We need the housing of a hand-worked three-way ball valve for hydraulic oil, 20,000 a year. Datum: centre of the 24 mm ball, X along the outlets, Z up.

- Outlet fittings at both X ends: M26 × 1.5, with 29.6 mm shoulders seating at X = ±24. Inward from the shoulder: a 26.36 mm pilot to 2.5, a 2 mm O-ring on a 23.2 mm neck to 5.3, thread to 15.
- Inlet towards -Y: G1/2 for 14 mm studs with 27 mm shoulders; face within 48; flow bore 13. Until the pipe is fitted, a dust plug is pressed into the port's mouth by a land 21.5 mm across and 1.8 long.
- Stem, entered from inside: 11.94 mm journal, 17.5 mm collar. Its thrust ring bears upward at Z = 18 with 3.6 kN. Its O-ring, 12.6 mm across when free, sits between Z = 20.5 and 24.3.
- Stop pin 4 m6 × 8 at X = 11.4, standing 2.5 proud, loaded sideways with 1.6 kN. A washer on the stem turns above the housing, from Z = 27.2 up.

Pressure is 315 bar, proof 1.5 times that. The pipes carry the valve, and it gets washed down.

The body is a C45 drop forging, machined and nickel plated. Forging the 29 mm boss on saves milling it out of a solid block, which pays at this volume.

The block is 48 mm long to suit the shoulders, 35 wide and 44 high. Its base lies 17 below the ball's centre. That leaves 3.8 mm outside the 26.4 mm seal bore, at a mean hoop stress of 31.5 × 13.2 / 3.8 = 109 MPa, or 164 MPa at proof.

The seal bore squeezes the 2 mm cord to 1.6. Its mouth opens to 27.5, wider than the free O-ring, so the ring isn't cut on entry. The stem bore has a 12.9 mm mouth for the same reason. The through bore is 24.5 mm, so the ball slides in.

The inlet face is at 42, with a 16 mm deep port whose thread runs out into a relief. The top face, at Z = 27, clears the washer by 0.2. The pin's hole is reamed to 3.99 and is 5.5 deep, so its floor sets the pin's height.

CAD program (OpenSCAD, mm):

```openscad
// Body.

$fn = 96;
eps = 0.01;

BLOCK_L = 48;
BLOCK_W = 35;
BLOCK_H = 44;
BLOCK_R = 0.2;
AXIS_H = 17;
TOP = BLOCK_H - AXIS_H;
BOSS_D = 29;
BOSS_FACE = 42;
BOSS_FILLET = 1.5;
BOSS_CHAMFER = 0.7;
BORE = 13;  // flow bore
// M26 x 1.5 between body and adapter
SPIGOT_D = 26;
SPIGOT_PITCH = 1.5;
THREAD_DEPTH = 15.5;
CAVITY_D = SPIGOT_D - SPIGOT_PITCH;
// counterbore for the adapter's pilot and O-ring
GLAND_D = 26.4;
GLAND_DEPTH = 5.5;
// 20 degree lead-in, wider than the O-ring
GLAND_MOUTH = 27.5;
GLAND_LEAD = 1.5;
STEM_BORE = 12;
RECESS_D = 17.8;
RECESS_TOP = 18;
// 14 degree lead-in, wider than the O-ring
STEM_MOUTH = 12.9;
STEM_LEAD = 1.8;
PORT_D = 20.955;
// the port's thread runs out into a relief
PORT_DEPTH = 16;
RELIEF_D = 21.2;
RELIEF_W = 3;
RELIEF_R = 1;
// plain lead that grips the dust plug
MOUTH_D = 21.2;
MOUTH_DEPTH = 2;
PIN_R = 11.4;
PIN_HOLE = 3.99;
PIN_DEPTH = 5.5;

// Points of an arc about c, from angle a0 to a1.
function arc(c, r, a0, a1, n = 12) =
    [for (i = [0:n]) let (a = a0 + (a1 - a0) * i / n) c + r * [cos(a), sin(a)]];

// The solid that an outline of (radius, z) sweeps about Z.
module turned(points) {
    rotate_extrude() polygon(points);
}

// The room in a G1/2 port, downward from its face.
module port() {
    threaded = PORT_DEPTH - RELIEF_W;
    turned(concat(
        [[0, eps], [MOUTH_D / 2, eps], [MOUTH_D / 2, -MOUTH_DEPTH],
         [PORT_D / 2, -MOUTH_DEPTH], [PORT_D / 2, -threaded],
         [RELIEF_D / 2, -threaded]],
        arc([RELIEF_D / 2 - RELIEF_R, -PORT_DEPTH + RELIEF_R], RELIEF_R, 0, -90),
        [[0, -PORT_DEPTH]]
    ));
}

module socket() {
    turned([[0, eps], [GLAND_MOUTH / 2, eps], [GLAND_MOUTH / 2, 0],
            [GLAND_D / 2, -GLAND_LEAD], [GLAND_D / 2, -GLAND_DEPTH],
            [SPIGOT_D / 2, -GLAND_DEPTH], [SPIGOT_D / 2, -THREAD_DEPTH],
            [0, -THREAD_DEPTH]]);
}

module stem_bore() {
    turned([[0, 0], [RECESS_D / 2, 0], [RECESS_D / 2, RECESS_TOP],
            [STEM_MOUTH / 2, RECESS_TOP], [STEM_BORE / 2, RECESS_TOP + STEM_LEAD],
            [STEM_BORE / 2, TOP + eps], [0, TOP + eps]]);
}

// Block with its edges broken in the tumbler.
module block() {
    translate([0, 0, BLOCK_H / 2 - AXIS_H])
        hull() {
            cube([BLOCK_L - 2 * BLOCK_R, BLOCK_W - 2 * BLOCK_R, BLOCK_H], center = true);
            for (x = [-1, 1], y = [-1, 1], z = [-1, 1])
                translate([x * (BLOCK_L / 2 - BLOCK_R),
                           y * (BLOCK_W / 2 - BLOCK_R),
                           z * (BLOCK_H / 2 - BLOCK_R)])
                    sphere(r = BLOCK_R, $fn = 32);
        }
}

// Boss from the middle of the block, filleted where it leaves the block.
module boss() {
    root = BOSS_D / 2 + BOSS_FILLET;
    rotate([90, 0, 0])
        turned(concat(
            [[0, 0], [root, 0]],
            arc([root, BLOCK_W / 2 + BOSS_FILLET], BOSS_FILLET, 270, 180),
            [[BOSS_D / 2, BOSS_FACE - BOSS_CHAMFER],
             [BOSS_D / 2 - BOSS_CHAMFER, BOSS_FACE],
             [0, BOSS_FACE]]
        ));
}

difference() {
    union() {
        block();
        boss();
    }

    // cavity
    rotate([0, 90, 0])
        cylinder(d = CAVITY_D, h = BLOCK_L, center = true);

    // sockets
    for (side = [-1, 1])
        translate([side * BLOCK_L / 2, 0, 0])
            rotate([0, side * 90, 0])
                socket();

    // inlet
    translate([0, -BOSS_FACE, 0])
        rotate([90, 0, 0])
            port();

    // flow bore
    rotate([90, 0, 0])
        cylinder(d = BORE, h = BOSS_FACE);

    stem_bore();

    // pin hole
    translate([PIN_R, 0, TOP - PIN_DEPTH])
        cylinder(d = PIN_HOLE, h = PIN_DEPTH + eps);
}
```
